Subject: support for four outgoing terminals, 400 A, 2,000 a year

Four copper bars, 30 x 6 mm, come from the left and end in forward-pointing M10 studs for cable lugs up to 42 mm wide. Measure from the middle of the row of studs and from the steel plate behind. The studs stand 27.5 and 82.5 mm above and below. The bars' rear faces are 25 mm off the plate, and each bar has a hole for an M6 screw 30 mm left of its stud. Three bars come off whenever the breaker is changed; it then slides to within 45 mm left of the studs.

The plate has 5.5 mm holes 26.5 left and 29.5 right, 55 up and down, screwed from behind. A flat cover lies 96.5 mm off the plate, on M6 screws 1.5 mm right, 114 up and down.

A short circuit pushes each bar sideways with 1.4 kN. Air is 50 °C, impulse 6.8 kV. The lugs must not be able to turn against each other.

The bars need insulation, a hold against 1.4 kN sideways, and a wall between lugs. One moulding in glass-filled, flame-retardant PA6 gives all three, from a two-part tool with draft and no undercuts.

The body is 90 x 250 mm and 25 high, which brings the bars to their level. Its left side stays 1.5 mm clear of the breaker when that slides over.

Ribs 4 mm thick and 5 high run along both edges of each bar with 0.3 mm of play. One rib alone can take the short circuit. A bar ends 15 mm right of its stud, so it bears on 56.5 mm of the rib: 1,400 / (56.5 x 4) = 6.2 MPa in shear, and 1,400 x 2.5 / (56.5 x 4² / 6) = 23 MPa in bending at the rib's foot.

Barriers stand 51 mm apart at their feet, so a 42 mm lug has 4.5 mm each side, but an outer lug only 2.5 mm on the side where a cover post stands. They rise to 96.5 mm and carry the cover, which is screwed to two hollow posts.

Because the bars come off again and again, their screws run in pressed-in M6 inserts. The underside is hollow, with 2.5 mm walls and a 3.5 mm floor, to avoid sink marks.

The model, in CadQuery:

```python
"""Terminal block. Ribs hold each bar along both edges against the force of a short circuit; barriers stand between the lugs and carry the cover.

The origin lies on the plate, 86.5 mm left of the middle of the row of studs; x runs right, y up and z forward.
"""

import cadquery as cq

KNOB_X = -117
KNOB_Z = 241
BAR_W = 30
CASE_D = 96
PAD_H = 25
PAD_SPAN = 227
LOAD_X = KNOB_X + PAD_SPAN / 2
LANE, BLOCK, BLOCK_X, FLOOR, BARRIER, RIB, BAR_PLAY = 55, (90, 250), 88, 3.5, 4, (4, 5), 0.6
LANES = [KNOB_Z + k * LANE for k in (-2, -1, 0, 1)]
BLOCK_Z = sum(LANES) / 4
BLOCK_H = CASE_D + 0.5
BAR_SCREW_X = LOAD_X + 60
BLOCK_SCREWS = [(BLOCK_X + a * 28, b * LANE) for a in (-1, 1) for b in (-1, 1)]
BAR_SCREWS, COVER_SCREWS = [(BAR_SCREW_X, z - BLOCK_Z) for z in LANES], [(BLOCK_X, s * 114) for s in (-1, 1)]
INSERT_D = 7
INSERT_L = 10
WALL = 2.5
DRAFT = 1


def rounded_bars(plane, places, width, height, radius):
    """Rectangles with rounded corners, centred on the places."""
    return plane.pushPoints(places).rect(width - 2 * radius, height - 2 * radius).offset2D(radius)


def block_hollow():
    """The room under the block's floor, round its bosses and up its two posts."""
    under = cq.Workplane("XY", origin=(0, 0, PAD_H - FLOOR))
    width, height = (size - 2 * WALL for size in BLOCK)
    hollow = rounded_bars(cq.Workplane("XY"), [(BLOCK_X, 0)], width, height, 3).extrude(PAD_H - FLOOR, taper=DRAFT)
    hollow = hollow.union(
        under.pushPoints(COVER_SCREWS).circle(5).extrude(BLOCK_H - PAD_H - INSERT_L, taper=DRAFT)
    )
    for places, d, length in ((BAR_SCREWS, 2 * INSERT_D, INSERT_L), (BLOCK_SCREWS, 10, PAD_H - FLOOR)):
        hollow = hollow.cut(under.pushPoints(places).circle(d / 2).extrude(-length, taper=DRAFT))
    return hollow.union(
        cq.Workplane("XY").pushPoints(BLOCK_SCREWS).circle(4 / 2).extrude(PAD_H - WALL, taper=DRAFT / 2)
    )


top, length = cq.Workplane("XY", origin=(0, 0, PAD_H)), BLOCK[0] - 4

block = rounded_bars(cq.Workplane("XY"), [(BLOCK_X, 0)], *BLOCK, 3 + WALL).extrude(PAD_H, taper=DRAFT)

# barriers, filleted where they meet the pad
barriers = [(BLOCK_X, k * LANE) for k in range(-2, 3)]
block = block.union(rounded_bars(top, barriers, length, BARRIER, 1.5).extrude(BLOCK_H - PAD_H, taper=DRAFT))
block = block.edges(
    cq.selectors.BoxSelector(
        (BLOCK_X - length / 2 - 1, -2 * LANE - BARRIER, PAD_H - 1),
        (BLOCK_X + length / 2 + 1, 2 * LANE + BARRIER, PAD_H + 1),
    )
).fillet(1)

# cover posts
block = block.union(top.pushPoints(COVER_SCREWS).circle(8).extrude(BLOCK_H - PAD_H, taper=DRAFT))

# ribs along the bars
ribs = [(BLOCK_X, y + s * (BAR_W + BAR_PLAY + RIB[0]) / 2) for x, y in BAR_SCREWS for s in (-1, 1)]
block = block.union(rounded_bars(top, ribs, length, RIB[0], 1.5).extrude(RIB[1], taper=DRAFT))

block = block.cut(block_hollow())

# holes for the threaded inserts
for places, height in ((BAR_SCREWS, PAD_H), (COVER_SCREWS, BLOCK_H)):
    block = (
        block.copyWorkplane(cq.Workplane("XY", origin=(0, 0, height)))
        .pushPoints(places)
        .hole(INSERT_D, INSERT_L + 1)
    )

result = block
```
